- This member runs along the centre line of a standing frame's base and anchors the lower end of its tilt actuator.
- Datum: floor; x rearward, z up, everything on the centre plane.
- Front end: welded to a 38 mm tube that runs across at (201, 174).
- Rear end: welded to a 25 mm tube that runs across at (385, 113).
- The actuator's bracket is a channel 25.4 mm wide inside and 88 mm long, open below. It sits over this member and needs a straight seat. Two M8 bolts pass through both horizontally at (303, 122.5) and (354, 116.5).
- Load: up to 4,500 N, push or pull, leaning up to 18° forward from vertical, at a pin at (296, 154).
- Hoist legs 85 mm high must pass beneath.
- Yearly need: 300.

The front tube stands 61 mm higher than the rear one, and the bracket needs a straight seat on the lower part. So the piece drops steeply from the front, bends once at a 50 mm radius, and runs straight to the rear tube.

It is solid 25 mm round bar. The two M8 bolts squeeze the bracket's sides against it, and a hollow section would give way before they were tight. As a simple beam over 184 mm, about 4,280 N of vertical load gives 197 Nm, and the slant of the load adds about 22 Nm. At a bolt hole that is about 153 MPa, acceptable for S235. The 8.5 mm holes run across the bar at mid-height, where bending strains it least.

Both ends are notched to the tubes they meet. The rear end is also cut 6 mm short of its tube's axis, so that the notch edges keep a land 1.5 mm thick for welding. The front notch, round a wider tube, ends 14 mm from the axis and needs no such cut. The underside stays 100 mm above the floor.

The model, in CadQuery:

```python
"""Keel tube, drawn with x rearward, y up from the floor and z across. Solid, so that the bolts of the actuator's bracket, here called the saddle, can be drawn tight."""

import math
import cadquery as cq

RAIL_D, RAIL_BEND, RAIL_Z = 38, 114, 174
RAIL_PATH = [(-572, 330), (-125, 330), (197, 197), (570, 325)]
CROSS_D, CROSS_BEND = 25, 50
REAR_CROSS_X = 385
REAR_CROSS_Z = 113
KEEL_KNEE = (255, 128)
SADDLE_BOLTS = (22, 74)
SADDLE_START = 26


def directions(path, k):
    """The directions in and out of a corner."""
    before, p, after = (cq.Vector(*q) for q in path[k - 1:k + 2])
    return (p - before).normalized(), (after - p).normalized()


def rail_bend_centre(k):
    a, b = directions(RAIL_PATH, k)
    return cq.Vector(*RAIL_PATH[k]) + (b - a).normalized() * (RAIL_BEND / math.cos(a.getAngle(b) / 2))


KEEL_PATH = [(rail_bend_centre(2).x, RAIL_Z), KEEL_KNEE, (REAR_CROSS_X, REAR_CROSS_Z)]
KEEL_IN, KEEL_WAY = directions(KEEL_PATH, 1)


def trimmed(path, start, end):
    """The path of a coped tube, cut back at both ends so that its ears keep a land."""
    into, out = directions(path, 1)
    first = cq.Vector(*path[0]) + into * start
    last = cq.Vector(*path[2]) - out * end
    return [(first.x, first.y), path[1], (last.x, last.y)]


EAR = 6

start, knee, end = trimmed(KEEL_PATH, EAR, EAR)
setback = CROSS_BEND * math.tan(KEEL_IN.getAngle(KEEL_WAY) / 2)
bend_start = cq.Vector(*knee) - KEEL_IN * setback
bend_end = cq.Vector(*knee) + KEEL_WAY * setback

line = (
    cq.Workplane("XY")
    .moveTo(*start)
    .lineTo(bend_start.x, bend_start.y)
    .tangentArcPoint((bend_end.x, bend_end.y), relative=False)
    .lineTo(*end)
)

keel = (
    cq.Workplane(cq.Plane(origin=(*start, 0), xDir=(0, 0, 1), normal=KEEL_IN.toTuple()))
    .circle(CROSS_D / 2)
    .sweep(line)
)

for where, d in ((KEEL_PATH[0], RAIL_D), (KEEL_PATH[-1], CROSS_D)):
    keel = keel.cut(cq.Workplane("XY").moveTo(*where).circle(d / 2).extrude(3 * d, both=True))

bolts = [cq.Vector(*KEEL_KNEE) + KEEL_WAY * (SADDLE_START + x) for x in SADDLE_BOLTS]
keel = keel.cut(
    cq.Workplane("XY")
    .pushPoints([(bolt.x, bolt.y) for bolt in bolts])
    .circle(8.5 / 2)
    .extrude(CROSS_D, both=True)
)

result = keel
```
